- Drives an orchard sprayer's fan from the gearbox take-off through two cogged V-belts, section BX (17 × 11 mm).
- Speeds: 1,320 rpm here, about 2,110 rpm at the driven pulley, whose pitch diameter is 125 mm. The fan takes 4.2 kW.
- Shaft: 25 mm, with an 8 × 7 key 36 mm long that stands 3 mm proud. Datum: the shaft's shoulder, 34 mm in diameter. The shaft ends 43 mm from it, under a 42 mm washer and an M10 bolt.
- Belt centres: 12.5 and 31.5 mm from the shoulder.
- Room: a shield 3.5 mm behind the shoulder, a guard 66 mm in front of it, and a radius of 112 mm.
- Dust and damp. 500 a year.

The speed ratio sets the pitch diameter: 125 × 2,110 / 1,320 = 200 mm. At 500 a year a sand casting in cast iron suits it. The iron wears well under belts, and only the rim, faces and bore need machining.

The outside is 208.4 mm across and 44 mm wide, with two 38° grooves, the angle for this diameter. Under them at least 9 mm of rim remains. A 10 mm web in mid-width joins rim and hub, whose sides slope so that the pattern leaves the sand.

The hub is 44 mm long, 1 mm more than the shaft's end, so the washer clamps the pulley and not the shaft. It is 51 mm across, which leaves nearly 10 mm of iron over the 3.3 mm deep broached keyway. The torque is 4,200 / 138 = 30 N·m, so the key presses with 2.4 kN, about 29 MPa on its flat length.

CAD program (OpenSCAD, mm):

```openscad
// Fan pulley.

$fn = 240;

KEY = [8, 3.3];  // DIN 6885 for a 25 shaft: width, depth in the hub
LEAD_IN = 0.8;
BELT_DATUM = 14;
BELT_PITCH = 4.2;
GROOVE_ANGLE = 38;  // ISO 4183: above 190 pitch diameter
GROOVE_STEP = 19;
GROOVE_EDGE = 12.5;
GROOVE_DEPTH = 15;
RIM = 8;
eps = 0.01;

pitch_diameter = 200;
grooves = 2;
bore = 25;
hub = 44;

// Outside radius, width, and the radius under the rim.
r = pitch_diameter / 2 + BELT_PITCH;
width = 2 * GROOVE_EDGE + GROOVE_STEP * (grooves - 1);
under = r - GROOVE_DEPTH - RIM;

boss = bore / 2 + 13;
middle = min(width, hub) / 2;

module keyway(bore, z0, z1) {
    translate([0, -KEY[0] / 2, z0 - eps])
        cube([bore / 2 + KEY[1], KEY[0], z1 - z0 + 2 * eps]);
}

// A through bore from z1 down to z0 with lead-ins.
function bored(d, z0, z1) = [
    [d / 2 + LEAD_IN, z1],
    [d / 2, z1 - LEAD_IN],
    [d / 2, z0 + LEAD_IN],
    [d / 2 + LEAD_IN, z0]
];

// A cast side from the hub at z = a, along the web at z = w, out to the rim at z = b.
function pulley_face(a, w, s, b) = [
    [boss, a],
    [boss + 1.5, w + 3 * s],
    [boss + 4.5, w],
    [under - 5, w],
    [under - 2, w + 3 * s],
    [under, b]
];

function reversed(points) = [for (i = [len(points) - 1 : -1 : 0]) points[i]];

groove_flank = tan(GROOVE_ANGLE / 2);
top = BELT_DATUM / 2 + BELT_PITCH * groove_flank;
floor_half = top - GROOVE_DEPTH * groove_flank;

function vees(r, grooves) = [
    for (k = [0 : grooves - 1])
        for (p = [[0, -top], [GROOVE_DEPTH, -floor_half], [GROOVE_DEPTH, floor_half], [0, top]])
            [r - p[0], GROOVE_EDGE + GROOVE_STEP * k + p[1]]
];

near = pulley_face(0, middle - 5, -1, 0);
far = pulley_face(hub, middle + 5, 1, width);

difference() {
    rotate_extrude()
        polygon(concat(
            near,
            [[r, 0]],
            vees(r, grooves),
            [[r, width]],
            reversed(far),
            bored(bore, 0, hub)
        ));
    keyway(bore, 0, hub);
}
```
